A hand lever on a drone's side pulls the spray module up through a U-shaped link. Your part joins the two. It lies across the lever in a 13 mm bore and turns there as the lever swings. The lever is 32 mm wide and hollow, so only its two side walls, each 3.5 mm thick, bear on the part.

The link's legs are 8 mm rod, threaded M8, and stand 31 mm to either side of the lever's middle. They come up from below at right angles to the bore, and a lock nut on top of each sets the tension. At full thrust one latch pulls with 540 N. Pesticide runs over all of this. Two per aircraft, so 8,000 a year.

Each link leg pulls with 270 N, 16.75 mm outside the middle of the lever's wall. That bends the pin with 4.5 N m. A solid 12.7 mm bar has a section modulus of 201 mm³, so the stress is about 22 MPa. Strength is no concern; the diameter is a stock size that turns in the 13 mm bore with 0.3 mm of play.

Bright 304 bar needs no coating, which would wear off in the bore. It is sawn to 78 mm and cross-drilled twice in a jig, 31 mm either side of the middle. The holes are 8.4 mm, so the threaded legs slip through. They leave 2.1 mm of steel on each side and 3.8 mm toward the end, where the bending has died away. The link's own legs keep the pin from sliding out, so it needs no head or clip.

The part in build123d (millimetres):

```python
"""Cross pin."""

from math import radians, tan
from build123d import *

LINK_D = 8
LINK_HALF = 31
CROSS_PIN = (12.7, 78)
ADD = Mode.ADD
CUT = Mode.SUBTRACT
Z = Vector(0, 0, 1)
BOTH = (-1, 1)


def sketch(corners, inset=0):
    """A face through corners (u, v) or (u, v, radius), drawn in by inset."""
    if sum(a[0] * b[1] - a[1] * b[0] for a, b in zip(corners, corners[1:] + corners[:1])) < 0:
        corners = corners[::-1]
    points, moved, radii = [Vector(c[:2]) for c in corners], [], []
    for k, (point, corner) in enumerate(zip(points, corners)):
        a, b = (point - points[k - 1]).normalized(), (points[(k + 1) % len(points)] - point).normalized()
        moved.append(point + Z.cross(a + b) * (inset / (1 + a.dot(b))))
        radii.append(corner[2] - (inset if a.cross(b).Z > 0 else -inset) if len(corner) > 2 and corner[2] else 0)
    with BuildSketch() as face:
        Polygon(*moved, align=None)
        for point, r in zip(moved, radii):
            if r > 0:
                fillet(face.vertices().sort_by_distance(point)[0], r)
    return face.sketch.face()


def turned(profile, on=Plane.XY, arc=360, mode=ADD):
    """A profile (r, z) revolved about the plane's normal."""
    revolve(on.location * (Plane.XZ * sketch(profile)), Axis(on.origin, on.z_dir), arc, mode=mode)


def pins(spots, d, start, end, draft=0, on=Plane.XY, mode=ADD):
    """Round bosses or holes, d across at their start, narrowing by their draft."""
    h, way = abs(end - start), Z if end > start else -Z
    planes = [Plane((u, v, start), z_dir=way) for u, v in spots]
    made = [Solid.make_cone(d / 2, d / 2 - h * tan(radians(draft)), h, p) if draft else Solid.make_cylinder(d / 2, h, p) for p in planes]
    add([on.location * m for m in made], mode=mode)


def hole(at, along, d, depth, tap=0, ream=False, sink=0, pitch=0):
    """A machined hole; tap is the depth of its thread, pitch that of a fine one, sink the width of its countersink."""
    return {"at": tuple(at), "along": tuple(along), "d": d, "depth": depth, "tap": tap, "ream": ream, "sink": sink, "pitch": pitch}


TAP_DRILL = {3: 2.5, 4: 3.3, 5: 4.2, 6: 5, 10: 8.5}
CENTRE = [(0, 0)]


def tap_drill(h):
    return h["d"] - h["pitch"] if h["pitch"] else TAP_DRILL[h["d"]]


def drill(holes):
    for h in holes:
        r, core = h["d"] / 2, (tap_drill(h) if h["tap"] else h["d"]) / 2
        thread = [(r, h["tap"]), (core, h["tap"])] if h["tap"] else []
        mouth = [(h["sink"] / 2, 0), (r, h["sink"] / 2 - r)] if h["sink"] else [(r, 0)]
        turned([(0, 0), *mouth, *thread, (core, h["depth"]), (0, h["depth"] + 0.6 * core)], Plane(h["at"], z_dir=h["along"]), mode=CUT)


FRONT = Plane.XZ  # u = x, v = z, normal -y
CROSS_PIN_HOLES = [hole((0, s * LINK_HALF, CROSS_PIN[0] / 2), -Z, LINK_D + 0.4, 14) for s in BOTH]

with BuildPart() as p:
    pins(CENTRE, CROSS_PIN[0], -CROSS_PIN[1] / 2, CROSS_PIN[1] / 2, on=FRONT)
    drill(CROSS_PIN_HOLES)

result = p.part
```
